A rack battery holds its cells in rows. Each row stands in an open-topped box, and this part forms the floor and long sides of that box.

Heights are from the part's underside.
- Two end plates, 161.6 mm wide and 3 mm thick, stand on the floor with their inner faces 407.6 mm apart. They are joined to this part for good.
- The lined cell stack is 161 mm wide and is pushed in from above.
- Swollen cells push the end plates apart with up to 9 kN. A separate bar ties the plates at the top.
- Rows stand 165 mm apart, centre to centre. Lifting pockets in the case leave 415.6 mm for the length.
- Gas slots in the case wall behind begin at a height of 92.8 mm and must stay open.
- Dry interior; 8,000 a year.

The part is mainly a tie, so a thin channel does the work. It is blanked from 0.8 mm DC01, folded twice, and zinc plated after the end plates are welded in.

The inside is 161.6 mm wide. That matches the end plates, so they can be welded along both sides and the floor, and it leaves the stack 0.3 mm of play a side. Outside it measures 163.2 mm, which leaves 1.8 mm between rows.

The walls are 90 mm high. They hold the plates over most of their height and end 2.8 mm below the gas slots. The section is about 0.8 × (162 + 2 × 90) = 274 mm². If it bore all 9 kN evenly, that would be 33 MPa, so thickness isn't set by tension.

At 413.6 mm long, its ends are flush with the plates' outer faces and pass the pockets with 1 mm each.

CAD program (FreeCAD, mm):

```python
"""Cradle. With the end plates it is welded into a box, which sets the row's length whatever the cells measure."""

import FreeCAD as App
import Part
from FreeCAD import Vector

CELL_T = 50
CELL_W = 160
FILM, END_FILM, PLACES = 0.5, 0.3, 8
CELL_GAP = 1
CELL_PITCH = CELL_T + CELL_GAP
CELL_X = [(k - (PLACES - 1) / 2) * CELL_PITCH for k in range(PLACES)]
STACK = CELL_X[-1] + CELL_T / 2 + END_FILM
CRADLE_T, CRADLE_H, CRADLE_PLAY = 0.8, 90, 0.3
PLATE_T = 3
PLATE_W = CELL_W + 2 * (FILM + CRADLE_PLAY)


def rounded_block(length, width, bottom, top, radius):
    """A block centred on the z axis, with its two long bottom edges rounded."""
    block = Part.makeBox(length, width, top - bottom, Vector(-length / 2, -width / 2, bottom))
    edges = [
        e for e in block.Edges
        if abs(e.CenterOfMass.x) < 1e-6 and abs(e.CenterOfMass.z - bottom) < 1e-6
    ]
    return block.makeFillet(radius, edges)


length = 2 * (STACK + PLATE_T)
outside = rounded_block(length, PLATE_W + 2 * CRADLE_T, 0, CRADLE_H, 2 * CRADLE_T)
inside = rounded_block(length + 2, PLATE_W, CRADLE_T, CRADLE_H + 1, CRADLE_T)
cradle = outside.cut(inside)

result = cradle
Part.show(result)
```
